- Holds 100 dosing barrels under a heated block, and comes out with them for washing. 100 a year.
- Datum: centre of a 10 x 10 field at 14 mm pitch. Each stainless barrel has a spigot 8 u7, 10 mm long, under a 9.5 mm shoulder.
- The block, 170 x 170 mm, has M5 threads at (-76, 14), (76, -14), (-14, -78) and (14, 78). Its 6 mm dowels, 7 mm long, stand at (±76, 0) and (0, 78). Screws at (45, ±76.5) in its underside must stay reachable.
- The block may be 100 K hotter than the plate; the field's middle must stay in place.
- Out of the machine, the plate rests on four posts with 6 mm noses at (±77, ±62).
- A basin rises to 2 mm below the plate.
- Load: 2.5 kN downward, 4 kN at worst, at up to 120 °C.

The spigots set the thickness: 10 mm, milled from 6061. A hundred 8 H7 seats are finished in one set-up with the dowel slots, since needle positions depend on both. Between seats 6 mm of metal remain.

Heated by 100 K, an aluminium seat outgrows a steel spigot by 8 x 7.6e-6 x 100 = 0.006 mm. The fit is at least 0.013 mm tight, so it holds.

Three slots for the dowels all point at the middle. The block can grow 0.5 mm either way along each, and the centre stays put.

The outline is a cross: 170 x 146 mm, with ears 46 mm wide reaching 170 mm in y. The ears hold two of the screws, and the corners beside them leave the block's own screws open.

Four M5 screws carry 1 kN each at worst, or 70 MPa. Their heads are sunk, because the basin comes within 2 mm. Holes of 7 mm float round the posts' noses. The plate's sag under load is to be measured.

CAD program (CadQuery, mm):

```python
"""Needle plate. Its screws lie sunk, for the basin's rim rises close under it."""

import cadquery as cq

CRADLE_POSTS = (154, 124)
CRADLE_NOSE = dict(d=6, h=8, cone=4)
CRADLE_FLOAT = 0.5
NEEDLE_PITCH = 14
NEEDLE_ROW = 10
NEEDLES = [(NEEDLE_PITCH * (i - (NEEDLE_ROW - 1) / 2), NEEDLE_PITCH * (j - (NEEDLE_ROW - 1) / 2)) for i in range(NEEDLE_ROW) for j in range(NEEDLE_ROW)]
NEEDLE_PLATE = (170, 146, 10)
NEEDLE_EARS = 46
BLOCK = (170, 170, 52)
BARREL_SEAT = 8
MARGIN_Y = 78
DOWEL_X = 76
DOWEL_RUN = 1
CASSETTE_SCREWS = [(s * x, s * y) for x, y in ((DOWEL_X, -NEEDLE_PITCH), (NEEDLE_PITCH, MARGIN_Y)) for s in (-1, 1)]  # on the rim, where a key swings clear of the needles
CLEAR = {3: 3.4, 4: 4.5, 5: 5.5, 6: 6.6, 8: 9}
CAP_HEAD = {3: (5.5, 2.5), 4: (7, 3), 5: (8.5, 4), 6: (10, 5), 8: (13, 6)}  # diameter, key
DOWEL_SLIP = 6.03
LEAD_IN = 0.5


def corners(w, h=None):
    return [(i * w / 2, j * (h or w) / 2) for i in (-1, 1) for j in (-1, 1)]


def bore(body, face, points, d, lead):
    """Drills a hole at each point of a face, with a lead-in chamfer."""
    return body.faces(face).workplane(origin=(0, 0, 0)).pushPoints(points).cskHole(d, d + 2 * lead, 90)


BARREL_DOWELS = [(-DOWEL_X, 0), (DOWEL_X, 0), (0, MARGIN_Y)]


def dowel_slots(body):
    """All point at the middle of the needles, which so stays in place as the hot block grows."""
    for x, y in BARREL_DOWELS:
        body = (
            body.faces(">Z").workplane(origin=(0, 0, 0))
            .center(x, y)
            .slot2D(DOWEL_RUN + DOWEL_SLIP, DOWEL_SLIP, 90 if y else 0)
            .cutThruAll()
        )
    return body


t = NEEDLE_PLATE[2]
roots = cq.selectors.BoxSelector(
    (-NEEDLE_EARS / 2 - 1, -NEEDLE_PLATE[1] / 2 - 1, -1),
    (NEEDLE_EARS / 2 + 1, NEEDLE_PLATE[1] / 2 + 1, t + 1),
)
base = (
    cq.Workplane("XY")
    .rect(*NEEDLE_PLATE[:2])
    .extrude(t)
    .union(cq.Workplane("XY").rect(NEEDLE_EARS, BLOCK[1]).extrude(t))
)
base = base.edges("|Z").filter(lambda e: abs(e.Center().x) > 80 or abs(e.Center().y) > 80).fillet(4)
base = base.edges("|Z").edges(roots).fillet(7)

base = bore(base, ">Z", NEEDLES, BARREL_SEAT, 0.3)
base = (
    base.faces("<Z").workplane(origin=(0, 0, 0))
    .pushPoints([(x, -y) for x, y in CASSETTE_SCREWS])  # y runs backward on the underside
    .cboreHole(CLEAR[5], CAP_HEAD[5][0] + 1, 5 + 0.5)
)
base = bore(base, "<Z", corners(*CRADLE_POSTS), CRADLE_NOSE["d"] + 2 * CRADLE_FLOAT, LEAD_IN)
base = dowel_slots(base)

result = base
```
